This is the top rear member of an enclosure's roof frame. Measure x from the left rear post's centre and z from the post tops.

- Three posts, 40 mm square, stand under it at x = 0, 755 and 1,900.
- Five roof rails, 40 mm square, butt against its front at x = 0, 487.5, 1,412.5, 1,510 and 1,900, from z = 0 to 40. The roof sheet lies on top of them.
- The rails at 1,412.5 and 1,510 bring up to 200 N each from filter, roof and door gear.
- A door motor's bracket is held to the front by two M4 screws at x = 1,595 and 1,620, z = 20. It passes on 1.5 N m. There is no access for nuts.
- The rear cover lies against the posts' backs.

Indoor use; 40 a year.

Posts and rails are all 40 mm square, so a 40 mm square tube matches them at every joint and keeps the roof and the rear cover flat. It runs in one piece, 1,940 mm, flush with the outer posts.

The long bay is 1,145 mm. If both 200 N loads stood at its middle, the moment would be 400 x 1,145 / 4 = 115 N m. With a 4 mm wall that is about 20 MPa and 0.5 mm of sag, and the true positions are kinder. A thinner wall would carry it too, but the motor bracket's screws need thread: 4 mm is one diameter of M4, so the two holes are tapped straight into the front.

S235 is sawn square, drilled, welded and powder coated with the frame.

The model, in CadQuery:

```python
"""Rear header.

The origin is on the floor, under the enclosure's front left corner; y runs to the rear.
The brief's x and z start at x = 75 (left rear post's centre) and z = 1587 (post tops) here.
"""

import cadquery as cq

W, D, H = 2050, 1230, 1630
T = 1.5  # covers and doors, bent at an inside radius of one thickness
CORNER = 95
TUBE, WALL = 40, 4  # the wall holds 1 d of M4
HALF = TUBE / 2
Y_REAR = D - T - HALF
Z_ROOF = H - 2 * T
Z_RAIL = Z_ROOF - TUBE
OPENING = (CORNER, 1565)
POSTS = [OPENING[0] - HALF, OPENING[1] + HALF, W - CORNER + HALF]
X_MOTOR, BRACKET_T = 1650, 3

TOP_LONG = POSTS[2] - POSTS[0] + TUBE
START = (POSTS[0] - HALF, Y_REAR, Z_RAIL + HALF)

# A length of rectangular tube
bore = (
    cq.Workplane("YZ", origin=START)
    .rect(TUBE - 2 * WALL, TUBE - 2 * WALL)
    .extrude(TOP_LONG)
    .edges("|X")
    .fillet(WALL / 2)
)
tube = (
    cq.Workplane("YZ", origin=START)
    .rect(TUBE, TUBE)
    .extrude(TOP_LONG)
    .edges("|X")
    .fillet(1.5 * WALL)
    .cut(bore)
)

# Bracket screws, through the front wall only
holes = (
    cq.Workplane("XZ", origin=(0, Y_REAR - HALF - BRACKET_T, Z_RAIL + HALF))
    .pushPoints([(X_MOTOR + 20, 0), (X_MOTOR + 45, 0)])
    .circle(4 / 2)
    .extrude(-18)
)

result = tube.cut(holes)
```
